Beside the rod of a short-stroke cylinder, a post slides with the load over 40 mm and takes side forces of about 0.4 kN, so that the rod need not. Measured from the body's base, a 20 mm plain bush lies from 63 to 88, a 27 mm bore runs from 0 to 55 and a 21 mm hole joins them; proximity switches look in from the side at 9 and 51 with their tips 14 mm from the axis, must see the post at each end of its stroke, and the post must not fall out. The load's seat is at 94 when retracted and has a 14 mm recess 2.5 mm deep and an M8 screw from outside; dust is present, and 600 are needed a year.

The post runs in a plain bush in dust, so it needs a hard, smooth surface: C45, turned, ground and hard chromed to 19.94 mm.

A collar of 26 mm, from 7 to 13 above the base, does two jobs. It cannot pass the 21 mm hole, which keeps the post in, and it stands 1 mm from the switch tips. At full stroke it reaches 53, 2 short of the end of its bore, so the post never acts as the stop.

Extended, the seat stands 46 mm out of the bush. There 0.4 kN gives 18 N m, or 24 MPa in the post.

The top has a 13.9 mm spigot, 2 high, for the recess, and an M8 thread 16 deep. Two flats 17 across, just under the seat, take the spanner that holds the post while its screw is tightened.

CAD program (FreeCAD, mm):

```python
"""Guide post."""

import FreeCAD as App
import Part
from FreeCAD import Vector

DOWN = Vector(0, 0, -1)
SIDES = (-1, 1)
PITCH = {2: 0.4, 3: 0.5, 4: 0.7, 5: 0.8, 6: 1, 8: 1.25, 10: 1.5, 12: 1.75}
RUN_OUT = 3  # a blind hole is drilled this many pitches past its thread
LEAD_IN = 0.5
ROD_D = 25
POST_D = 20
SLIDE_PLAY = 0.06
BODY_H = 88
ROD_END = 94
SPIGOT_D = 14
SPIGOT_H = 2
SPIGOT_PLAY = 0.1
ROD_TAP = 16
POST_FLATS = 17
FLATS_L = ROD_END - BODY_H
POST_START = 1
POST_COLLAR = (26, 7, 13)


def hole(spot, d, depth, way=DOWN):
    return Part.makeCylinder(d / 2, depth, spot, way)


def blind_tap(spot, m, depth, way=DOWN):
    return [hole(spot, m, depth, way), hole(spot, m - PITCH[m], depth + RUN_OUT * PITCH[m], way)]


def slab(spot, size):
    """A block that stands on the spot."""
    return Part.makeBox(*size, spot - Vector(size[0] / 2, size[1] / 2, 0))


def turn(section):
    """Revolves a half section of (radius, z) about Z."""
    points = [Vector(0, r, z) for r, z in section]
    face = Part.Face(Part.makePolygon(points + points[:1]))
    return face.revolve(Vector(0, 0, 0), Vector(0, 0, 1), 360)


def rod_head(d, bevel, end=ROD_END, spigot=(SPIGOT_D, SPIGOT_H)):
    """From the spigot that centres what it carries, over the neck with the flats, down to the sliding diameter."""
    r, pilot, top = (d - SLIDE_PLAY) / 2, (spigot[0] - SPIGOT_PLAY) / 2, end + spigot[1]
    return [(pilot - LEAD_IN, top), (pilot, top - LEAD_IN), (pilot, end), (r - bevel[0], end), (r - bevel[0], BODY_H), (r, BODY_H - bevel[1])]


def turn_rod(side, across):
    """With its thread, and two flats for the spanner that holds it while its screw is turned."""
    top, end = side[0][1], side[2][1]
    rod = turn([(0, top), *side, (0, side[-1][1])])
    for tool in blind_tap(Vector(0, 0, top), 8, ROD_TAP):
        rod = rod.cut(tool)
    for s in SIDES:
        rod = rod.cut(slab(Vector(0, s * across, end - FLATS_L), (ROD_D, across, FLATS_L)))
    return rod.removeSplitter()


POST_R = (POST_D - SLIDE_PLAY) / 2
POST_BEVEL, POST_FOOT = (0.3, 1), [(POST_R, POST_COLLAR[2]), (POST_COLLAR[0] / 2, POST_COLLAR[2]), (POST_COLLAR[0] / 2, POST_COLLAR[1]), (8, POST_COLLAR[1]), (8, POST_START)]
POST_SIDE = rod_head(POST_D, POST_BEVEL) + POST_FOOT

result = turn_rod(POST_SIDE, POST_FLATS)
Part.show(result)
```
